- Carries a small air distributor on the back of a glove's wrist. When the wearer makes a fist, the air tubes draw the distributor about 15 mm forward; it must give way and come back.
- Datum: this part's centre on the wrist panel, X toward the fingers.
- Distributor base: a flat plate over X = −9.5 to 16.5, 70.6 mm wide, with stitch holes in two rows at X = 6 and X = 13. Holes lie in groups at 7.5 and 22.5 mm to both sides of the middle.
- Panel: 2 mm neoprene, which can be sewn in front of and behind the plate.
- A finger may press on the distributor with 50 N, straight into the wrist.
- 20,000 a year.

The distributor needs a spring that lies flat and can be sewn, so woven elastic 1 mm thick does the job alone. It is die-cut as a 46 × 28 mm patch with 4 mm corners.

Only its two ends are sewn to the panel, and the plate is stitched near the front. That leaves the longer free length behind: 29 mm from the rear row of holes to the rear edge, less the end seam. Moving 15 mm forward stretches it by a little over half, which woven elastic can give, and it then pulls the distributor back.

In front only 10 mm lies between the front row of holes and the edge, and 15 mm of travel carries that row 5 mm past the edge. The front piece goes slack, folds over under the plate and is drawn tight again after twice its free length. With the end stitches 3 mm from the edge, 7 mm is free: it is tight at 14 mm and stretches by 1 mm for the rest. With stitches 5 mm in, it would be tight at 10 mm and have to double its length, so the front seam must stay within 3 mm of the edge. Whether the fold slides freely under the plate needs a test.

At 28 mm the patch is much narrower than the plate but covers both inner groups of holes, with 4.2 mm of cloth outside them. A push above the patch goes through it into the wrist. A push on the plate's overhanging ends tips it and pulls on the stitches, which needs a test.

The model, in OpenSCAD:

```openscad
// Elastic. Carries the distributor and is sewn down only at its ends: it gives the 15 mm by which a fist draws the tubes forward

$fn = 96;

TAPE_T = 1;
ELASTIC_L = 46;
ELASTIC_W = 28;
CORNER_R = 4;

module patch(length, width) {
    linear_extrude(TAPE_T)
        offset(r = CORNER_R)
            square([length - 2 * CORNER_R, width - 2 * CORNER_R], center = true);
}

patch(ELASTIC_L, ELASTIC_W);
```
